The upper front of a robot torso needs a skin panel, 100 a year. It hides the frame and carries no machine load. The outer surface is supplied as data.

Datum: the middle of the cable hole in the frame's top plate, upper face; x sideways, y to the rear, z up.
- It is bonded to side panels at x = ±80 and to the belly panel at z = −64. All surfaces run flush.
- Each side panel has two pegs, 5 mm across and 2.5 long, at (y, z) = (−106, −41) and (−58, 12).
- The top plate has M3 threads at x = ±55, y = 14.
- The bonded front half goes on first. The rear half follows, and meets it at y = 0.
- The neck passes an oval opening, 112 × 136 mm, centred at y = −20, from z = 5 upward.
- The robot stands indoors and is wiped clean.

Since the frame takes the loads, the panel is a 2.5 mm shell. At 100 a year I print it in PA12, which follows the free surface without a mould, and paint it.

Along both side seams a rib 3 mm thick stands inward, so the bond has more width than the bare wall. The ribs also take the pegs. The lower hole is round, 5.3 mm; the upper one is a slot 1.6 mm longer that points at it. The pair fixes the side panel's place and angle, yet forgives an error in the pegs' spacing.

The screw points lie 14 mm behind the seam. A shelf 4 mm thick runs back from the skin, and two arms, 10 mm wide, reach from it along the top plate to y = 20. While the rear half is still off, a driver comes straight down on their screws, and afterwards nothing shows. The arms rest on the plate, so their length adds no sag.

The model, in CadQuery:

```python
"""Chest panel. Here z counts from the floor: the brief's datum lies at z = DECK_Z, 1166."""

import math
import cadquery as cq

CLEARANCE = {2: 2.4, 2.5: 2.9, 3: 3.4, 4: 4.5, 5: 5.5, 6: 6.6, 8: 9}
TOP_Z = 1160
TOP_T = 6
DECK_Z = TOP_Z + TOP_T
TORSO = [
    (885, (28, -78), (56, -76), (63, -69), (68, -58), (70, -53), (70, -10), (69, 30), (58, 54), (24, 57)),
    (885, (35, -97), (70, -95), (80, -86), (86, -70), (87, -65), (85, -10), (85, 39), (71, 66), (30, 69)),
    (903, (38, -111), (80, -108), (91, -100), (101, -84), (102, -79), (94, -14), (98, 46), (84, 77), (34, 80)),
    (932, (38, -114), (81, -111), (93, -102), (105, -83), (106, -78), (95, -16), (100, 47), (86, 79), (34, 82)),
    (990, (38, -121), (83, -118), (96, -107), (111, -80), (113, -75), (101, -18), (107, 48), (91, 83), (36, 86)),
    (1050, (38, -129), (85, -126), (100, -110), (124, -62), (127, -56), (123, -16), (122, 48), (101, 85), (38, 89)),
    (1094, (38, -133), (86, -129), (102, -110), (131, -64), (136, -52), (135, -12), (133, 46), (105, 85), (38, 90)),
    (1102, (38, -136), (86, -131), (103, -111), (131, -64), (136, -52), (135, -12), (133, 45), (105, 84), (38, 89)),
    (1110, (38, -131), (86, -126), (102, -107), (131, -63), (136, -51), (135, -11), (133, 44), (104, 83), (38, 88)),
    (1150, (36, -112), (83, -104), (100, -86), (124, -54), (131, -40), (134, -6), (129, 36), (100, 70), (36, 77)),
    (1182, (32, -90), (75, -77), (90, -60), (103, -41), (108, -28), (112, -3), (108, 24), (85, 54), (32, 62)),
    (1203, (26, -52), (61, -43), (73, -32), (81, -22), (85, -14), (87, 1), (85, 14), (67, 36), (26, 44)),
    (1209, (14, -24), (34, -20), (43, -15), (49, -10), (52, -6), (54, 1), (52, 7), (38, 17), (14, 21)),
]
SHELL_WALL = 2.5
PANEL_HALF = 80  # the printer takes no shell of the torso's width, so each is bonded from a panel and two flanks
CREASE_Z = 1102
PEG_D, PEG_L, PEGS = 5, 2.5, [(-106, 950), (-116, 1060), (-106, 1125), (-58, 1178)]  # locate the front flanks in the panels' ribs (y, z)
PEG_PLAY, PEG_SLIDE = 0.3, 0.8  # in each panel the hole nearer the crease is round; the other is a slot, so much longer each way
SEAM_RIB = [(-66, 895), (-98, 912), (-114, 1092), (-88, 1146), (-46, 1182), (0, 1194), (40, 1168), (72, 1108), (62, 915), (36, 895)]  # inner edge (y, z)
SHELL_LUG = (55, 14)  # screws on the top plate
LUG_ARM, LUG_ROOT_Y = (10, 4), -52  # the arms that bring those on the top plate out behind the seam
NECK_HOLE, NECK_HOLE_Y = (56, 68), -20  # half axes and middle of the neck line
NECK_SKIRT_Z = 1175


def block(x, y, z):
    size = [abs(b - a) for a, b in (x, y, z)]
    return cq.Workplane("XY").box(*size, centered=False).translate((min(x), min(y), min(z)))


def smoothed(rows, steps, closed=False):
    """Points on the cubic B-spline that the rows control; an open one starts and ends on its first and last row."""
    beyond = lambda a, b: [2 * p - q for p, q in zip(a, b)]
    rows = [rows[-1], *rows, *rows[:2]] if closed else [beyond(rows[0], rows[1]), *rows, beyond(rows[-1], rows[-2])]
    spans = len(rows) - 3
    out = []
    for i in range(spans * steps + (not closed)):
        k = min(i // steps, spans - 1)
        t = i / steps - k
        weights = ((1 - t) ** 3, 3 * t**3 - 6 * t * t + 4, -3 * t**3 + 3 * t * t + 3 * t + 1, t**3)
        out.append([sum(w * v for w, v in zip(weights, column)) / 6 for column in zip(*rows[k : k + 4])])
    return out


def evened(rows, count):
    """So many rows at even steps along that B-spline; a loft through uneven ones bulges."""
    fine = smoothed(rows, 24)
    run = [0]
    for a, b in zip(fine, fine[1:]):
        run.append(run[-1] + max(abs(q - p) for p, q in zip(a, b)))
    out = []
    for k in range(count):
        target = run[-1] * k / (count - 1)
        out.append(fine[min(sum(r < target for r in run), len(fine) - 1)])
    return out


def inset(rings, wall):
    """The rings of a skin moved inward by the wall. The end rings stay flat, and move inward along the body too."""
    last, out = len(rings) - 1, []
    for i, loop in enumerate(rings):
        middle = sum(loop, cq.Vector()) / len(loop)
        onward = (loop[0] - middle).cross(loop[len(loop) // 4] - middle).normalized()
        shift = onward * {0: wall, last: -wall}.get(i, 0)
        moved = []
        for k, point in enumerate(loop):
            along = onward if i in (0, last) else rings[i + 1][k] - rings[i - 1][k]
            inward = along.cross(loop[(k + 1) % len(loop)] - loop[k - 1]).normalized()
            moved.append(point + inward * wall + shift)
        out.append(moved)
    return out


def lofted(rings):
    """A solid through rings of points, which run anticlockwise about the way from the first ring to the last."""
    count, wires = len(rings[0]), []
    quarter = count // 4
    for loop in rings:
        way = lambda k: ((loop[(k + 1) % count] - loop[k - 1]) * 8 - (loop[(k + 2) % count] - loop[k - 2])) / 12
        edges = [
            cq.Edge.makeSpline(
                (loop * 2)[k : k + quarter + 1],
                tangents=[way(k), way((k + quarter) % count)],
                parameters=[float(p) for p in range(quarter + 1)],
                scale=False,
            )
            for k in range(0, count, quarter)
        ]
        wires.append(cq.Wire.assembleEdges(edges))
    return cq.Workplane(obj=cq.Solid.makeLoft(wires))


def hull_rings(rows):
    net = evened([[z, *(v for point in half for v in point)] for z, *half in rows], 3 * len(rows))
    halves = [(z, list(zip(flat[::2], flat[1::2]))) for z, *flat in net]
    return [[cq.Vector(x, y, z) for x, y in smoothed([(-x, y) for x, y in half[::-1]] + half, 2, closed=True)] for z, half in halves]


def torso_wall():
    """The torso's skin, with seam ribs, the bar for the lugs and the neck opening."""
    rib = block((-3, 3), (-150, 110), (870, 1220)).cut(
        cq.Workplane("YZ").polyline(SEAM_RIB).close().extrude(4, both=True)
    )
    bar = block(
        (-SHELL_LUG[0] - LUG_ARM[0] / 2, SHELL_LUG[0] + LUG_ARM[0] / 2),
        (-130, LUG_ROOT_Y),
        (DECK_Z, DECK_Z + LUG_ARM[1]),
    )
    rings = hull_rings(TORSO)
    room = (
        lofted(inset(rings, SHELL_WALL))
        .cut(rib.translate((-PANEL_HALF, 0, 0)))
        .cut(rib.translate((PANEL_HALF, 0, 0)))
        .cut(bar)
    )
    neck = cq.Workplane("XY", origin=(0, NECK_HOLE_Y, NECK_SKIRT_Z - 4)).ellipse(*NECK_HOLE).extrude(100)
    return lofted(rings).cut(room).cut(neck)


def peg_holes(near, far):
    """A round hole and a slot that points at it, in the ribs on both sides."""
    wide, lean = PEG_D + PEG_PLAY, math.degrees(math.atan2(far[1] - near[1], far[0] - near[0]))
    return (
        cq.Workplane("YZ")
        .workplane(offset=PANEL_HALF - PEG_L - 1)
        .pushPoints([near])
        .circle(wide / 2)
        .pushPoints([far])
        .slot2D(2 * PEG_SLIDE + wide, wide, lean)
        .extrude(PEG_L + 2)
        .mirror("YZ", union=True)
    )


wide, thick = LUG_ARM
strip = block((0.05 - PANEL_HALF, PANEL_HALF - 0.05), (-150, 0), (CREASE_Z + 0.05, 1220))
panel = torso_wall().intersect(strip).cut(peg_holes(PEGS[2], PEGS[3]))

lugs = [(-SHELL_LUG[0], SHELL_LUG[1]), SHELL_LUG]
for x, y in lugs:
    panel = panel.union(block((x - wide / 2, x + wide / 2), (LUG_ROOT_Y, y + 6), (DECK_Z, DECK_Z + thick)))
panel = panel.cut(
    cq.Workplane("XY", origin=(0, 0, DECK_Z)).pushPoints(lugs).circle(CLEARANCE[3] / 2).extrude(thick)
)

result = panel
```
